This piece carries the two insulators of an outdoor isolating switch and bolts it to a crossarm. Measured from the middle of the top face, which carries them, the insulators stand 162.5 mm to either side; each has a 76 mm flange held by two M10 bolts 57.2 mm apart across the base, and the bolts reach 17 mm below that face. The arm has two M10 carriage bolts with square necks up to 10.6 mm, placed roughly evenly about the middle, 150 to 200 mm or 440 to 490 mm apart, with 3 mm of play round each. A conductor pulls each insulator along the base with 500 N, 225 mm above the face. An M10 earthing lug must fit, the width may reach 150 mm, and it stays outdoors unpainted. We need 3,000 a year, without a large press tool.

The pull tips each flange about its edge, so each bolt lifts with 500 × 225 / 38 / 2 = 1.5 kN. A flat plate would bend under that, so I fold a hat channel from 4 mm stainless 304, 100 mm wide with lips out to 130 mm. It is 32 mm high, which leaves 15 mm between the bolt ends and the arm.

Laser cutting and four brake bends suit 3,000 a year and need no large tool. The inner radii are 4 mm, one thickness.

The arm bolts vary in spacing, so each of four places has a row of four 11 mm squares, turned 45° and overlapping at a 10 mm pitch. They stop the necks from turning and give steps that the play in the arm can absorb. The insulator holes are a close 10.5 mm, to keep the two posts true to each other. Four 11 mm holes near the ends offer a place for the earthing lug. Stainless needs no coating on its cut edges.

The part in CadQuery (millimetres):

```python
"""Base. The origin is in the middle of the arm's face, z = 0; the insulators stand on the top face, z = 32."""

import cadquery as cq

BASE_L, BASE_W, BASE_H, BASE_T, BASE_R = 535, 100, 32, 4, 4  # the sheet is sized for a conductor's pull of 500 N
LIP_SPAN = 130
END_HOLE_X, END_HOLE_Y = 247.5, 24  # one of these holes takes the earthing lug
SLOT_X = (87, 233)
SLOT_SQUARE, SLOT_PITCH, SLOT_COUNT = 11, 10, 4  # seats for the necks of DIN 603 M10 carriage bolts
M10_HOLE = 11
M10_FIT = 10.5
POST_X = 162.5
BOLT_CIRCLE = 57.2

outer, inner, big = BASE_W / 2, BASE_W / 2 - BASE_T, BASE_R + BASE_T
base = (
    cq.Workplane("YZ")
    .moveTo(0, BASE_H)
    .hLineTo(outer - big)
    .tangentArcPoint((outer, BASE_H - big), relative=False)
    .vLineTo(BASE_T + BASE_R)
    .tangentArcPoint((outer + BASE_R, BASE_T), relative=False)
    .hLineTo(LIP_SPAN / 2)
    .vLineTo(0)
    .hLineTo(inner + big)
    .tangentArcPoint((inner, big), relative=False)
    .vLineTo(BASE_H - BASE_T - BASE_R)
    .tangentArcPoint((inner - BASE_R, BASE_H - BASE_T), relative=False)
    .hLineTo(0)
    .mirrorY()
    .extrude(BASE_L / 2, both=True)
)

base = (
    base.faces(">Z")
    .workplane(origin=(0, 0, BASE_H))
    .rarray(2 * END_HOLE_X, 2 * END_HOLE_Y, 2, 2)
    .hole(M10_HOLE, BASE_T)
    .rarray(2 * POST_X, BOLT_CIRCLE, 2, 2)
    .hole(M10_FIT, BASE_T)
)

seat = (
    cq.Workplane("XY", origin=(0, 0, BASE_H))
    .rect(SLOT_SQUARE, SLOT_SQUARE)
    .extrude(-BASE_T)
    .edges("|Z")
    .fillet(0.8)
    .rotate((0, 0, 0), (0, 0, 1), 45)
)
for x in SLOT_X:
    for side in (-1, 1):
        for i in range(SLOT_COUNT):
            base = base.cut(seat.translate((side * x + (i - (SLOT_COUNT - 1) / 2) * SLOT_PITCH, 0, 0)))

result = base
```
